- End stop and lock for a drone's sliding battery carrier, one on each rail. 600 a year.
- Datum: the middle of the rail's top face; x aft, y inward to the carrier.
- The rail is a 16 mm square tube with 1.5 mm walls. M4 x 8 screws come up from inside it at x ±7.
- The carrier's floor is a 2 mm plate, its underside at height 4. It slides in aft, and its shoulder must stop at x -12. The shoulder lies between y 4.5 and 7.5.
- Behind the shoulder an ear passes alongside, its edge at y 7.5.
- On one of the two rails an M6 spring plunger with a 4 mm pin drops into the ear from above, at (0, 14). Both rails take the same piece.
- The carrier weighs 5.9 kg; allow three times that, 174 N, either way.
- Outdoors, dust and rain.

The piece has to stop the carrier, and also hold a plunger over an ear that slides underneath. That gives an upside-down L, milled from 6061-T6 and 24 mm long, so its front face stands at x -12.

The foot is 15 mm wide and ends at y 7. The shoulder meets it there, while the ear passes with 0.5 mm to spare. The upper leg reaches in to y 20 at a height of 6.3 mm, 0.3 mm above the plate, so the ear can't lift off the pin.

At 13 mm high, the upper leg gives the plunger 6.7 mm of M6 thread. The two M4 threads from below are 8 mm deep, and their drilled ends stay inside the block. A 4 mm pin under 174 N sees 14 MPa in shear.

The part in build123d (millimetres):

```python
"""Latch block."""

import math
from functools import cache
from build123d import *

PITCH = {3: 0.5, 4: 0.7, 6: 1.0, 8: 1.25}
BRACE = 16
RAIL_Y = 102
GUIDE_FLOOR = 4
GUIDE_PLAY = 0.3
TRAY_T = 2
TRAY_EAR = (79, 94.5)
LATCH_Y = 88
LATCH_L = 24
LATCH_H = 13
LATCH_SCREW = 7
LOW, HIGH = (Align.CENTER, Align.CENTER, Align.MIN), (Align.CENTER, Align.CENTER, Align.MAX)
Z = Vector(0, 0, 1)


def aim(at, z, x=None):
    """A place at a point, with its z (and x) along the given ways."""
    return Location(Plane(at, x_dir=x, z_dir=z))


def drill(d, depth, *places, point=False):
    """Holes from each place down its -z; point: they end in the drill's cone."""
    with Locations(*places):
        Cylinder(d / 2, depth, align=HIGH, mode=Mode.SUBTRACT)
        if point:
            with Locations(Pos(0, 0, -depth) * Rot(180, 0, 0)):
                Cone(d / 2, 0, d / 2 / math.tan(math.radians(59)), align=LOW, mode=Mode.SUBTRACT)


def tap(d, depth, *places):
    """Blind threads, drilled three pitches deeper."""
    drill(d - PITCH[d], depth + 3 * PITCH[d], *places, point=True)
    drill(d, depth, *places)


def outline(points, plane=Plane.XY, radius=0):
    with BuildSketch(plane) as sketch:
        Polygon(*points, align=None)
        if radius:
            fillet(sketch.vertices(), radius)
    return sketch.sketch


LATCH_TAP = 8


@cache
def make_latch_block():
    # One on each rail stops the carrier square
    wall, lip, pin = RAIL_Y - TRAY_EAR[1] - 0.5, GUIDE_FLOOR + TRAY_T + GUIDE_PLAY, RAIL_Y - LATCH_Y
    with BuildPart() as block:
        extrude(outline([(-BRACE / 2, 0), (wall, 0), (wall, lip), (pin + 6, lip), (pin + 6, LATCH_H), (-BRACE / 2, LATCH_H)], Plane.YZ), LATCH_L / 2, both=True)
        tap(4, LATCH_TAP, *(aim((s * LATCH_SCREW, 0, 0), -Z) for s in (1, -1)))
        drill(6, LATCH_H - lip, (0, pin, LATCH_H))
    return block.part


result = make_latch_block()
```
